A robot's torch cable runs in a channel between two forearm beams. Above it, a window in the channel's roof gives access to two motors' plugs. The window needs a removable closure that also keeps the moving cable off the rough castings.

From the rear pair of screws, on the centre line:
- Roof: flat, 84 wide, M4 threads at 0 and 120, ±26 across. It ends 132 forward.
- Window: 26 to 94 forward, ±32 across, with a rubber seal 1.0 thick when squeezed.
- Beams: inner faces ±44. Their lower edges follow a hollow arc of radius 200, centred 110 forward and 228 below the roof. Nothing may show below them.
- Two 6 mm motor leads pass at 66 forward, 20 right, and 53 forward, 20 left; their plugs need 18 mm.
- IP56, spatter, constant rubbing. 1,000 a year.

One folded sheet can be both lid and lining. It is laser-cut from 1.52 mm S235, its two legs are bent down on the brake, and it is powder coated, which gives the cable a smooth face to rub on. Square edges could cut the cable's sheath where it rubs over them at the ends of the channel, and powder lies thin on them. The sheet's outline is therefore rounded to a radius of 0.5 mm on both faces, before it is bent and coated.

The channel is 84 wide outside, so it slips between the beams with 2 mm to spare on each side. It is 139 long and covers the window with room all round for the seal and four M4 screws.

The legs are about 57 deep at the rear and 24 at the front. Their edges follow the beams' arc 2 mm inside it, so they line as much of the channel as possible and stay hidden from the side.

Two 18 mm holes let the motor plugs through, and slit grommets then close them round the leads. A bare slit doesn't keep out the water jets of IP56, so each grommet is also sealed with neutral-cure silicone along its slit, round its lead and round its rim. The leads needn't be cut to take the guard off, only the silicone, which is laid anew when the guard is back.

The part in FreeCAD (millimetres):

```python
"""Channel guard. x runs forward, y to the left and z up; the brief's datum, midway between the rear screws on the roof's underside, is at (430, 0, 22)."""

import math
import FreeCAD as App
import Part
from FreeCAD import Vector

FOREARM_LENGTH = 730
CLEARANCE = {3: 3.4, 4: 4.5, 5: 5.5, 6: 6.6, 8: 9, 10: 11}
LIGHT = 1.52
SQUEEZED = 1.0


def polar(radius, angle, about):
    return (about[0] + radius * math.cos(math.radians(angle)), about[1] + radius * math.sin(math.radians(angle)))


def grid(us, vs):
    return [(u, v) for u in us for v in vs]


def tangents(rounds):
    """An outline is a list of rounds (u, v, radius), anticlockwise, joined by tangents; a negative radius is hollow.
    Gives the start, middle and end of each arc."""
    normals = []
    for (u0, v0, r0), (u1, v1, r1) in zip(rounds, [*rounds[1:], rounds[0]]):
        normals.append(math.degrees(math.atan2(v1 - v0, u1 - u0) - math.acos((r0 - r1) / math.hypot(u1 - u0, v1 - v0))))
    arcs = []
    for k, (u, v, r) in enumerate(rounds):
        first, last = normals[k - 1], normals[k]
        sweep = (last - first) % 360 if r > 0 else -((first - last) % 360)
        arcs.append([polar(r, first + sweep * share, (u, v)) for share in (0, 0.5, 1)])
    return arcs


def prism(rounds, start, end):
    """An outline in x and z, extruded along y."""
    arcs = [[Vector(x, start, z) for x, z in arc] for arc in tangents(rounds)]
    edges = []
    for arc, following in zip(arcs, [*arcs[1:], arcs[0]]):
        edges.append(Part.Arc(*arc).toShape())
        edges.append(Part.LineSegment(arc[2], following[0]).toShape())
    return Part.Face(Part.Wire(edges)).extrude(Vector(0, end - start, 0))


BEND = (FOREARM_LENGTH, 0)  # the J5 axis, seen along y
FORK_SIDE = [(420, 6, 38), (540, -206, -200), (*BEND, 46), (520, -114, 200), (422, 42, 44)]
J6_MOTOR, J5_MOTOR = (458, 49), (521, 49)
ROOF_UNDERSIDE = 22
GUARD_BACK, GUARD_FRONT, GUARD_HALF = 421, 560, 42
GUARD_SCREWS = grid((430, 550), (-26, 26))
WRIST_LEADS, PLUG_HOLE = [(J6_MOTOR[0] + 38, -20), (J5_MOTOR[0] - 38, 20)], 18  # the motors' plugs pass these holes
GUARD_TOP, GUARD_BEND = ROOF_UNDERSIDE - SQUEEZED, 1.5
GUARD_EDGE = 0.5  # rounding of the sheet's outline, over which the torch cable rubs
GUARD_LEG = [(GUARD_BACK + 6, -30, 6), (*FORK_SIDE[1][:2], FORK_SIDE[1][2] - 2), (GUARD_FRONT - 6, 3, 6)]
GUARD_HOLES = [(GUARD_SCREWS, CLEARANCE[4]), (WRIST_LEADS, PLUG_HOLE)]


def block(half, top, radius):
    """A bar along x, longer than the guard, with its two upper edges rounded."""
    bar = Part.makeBox(GUARD_FRONT - GUARD_BACK + 20, 2 * half, 100, Vector(GUARD_BACK - 10, -half, top - 100))
    upper = [e for e in bar.Edges if e.BoundBox.XLength > 100 and abs(e.CenterOfMass.z - top) < 0.01]
    return bar.makeFillet(radius, upper)


guard = block(GUARD_HALF, GUARD_TOP, GUARD_BEND + LIGHT).cut(block(GUARD_HALF - LIGHT, GUARD_TOP - LIGHT, GUARD_BEND))
guard = guard.common(prism([*GUARD_LEG, (GUARD_FRONT - 6, 40, 6), (GUARD_BACK + 6, 40, 6)], -50, 50))

# From the ends of the roof the fillet runs on along the tangents, round the whole outline
guard = guard.makeFillet(GUARD_EDGE, [e for e in guard.Edges if e.BoundBox.YLength > GUARD_HALF])

holes = [Part.makeCylinder(d / 2, LIGHT + 2, Vector(x, y, GUARD_TOP - LIGHT - 1)) for spots, d in GUARD_HOLES for x, y in spots]
guard = guard.cut(holes)

result = guard
Part.show(result)
```
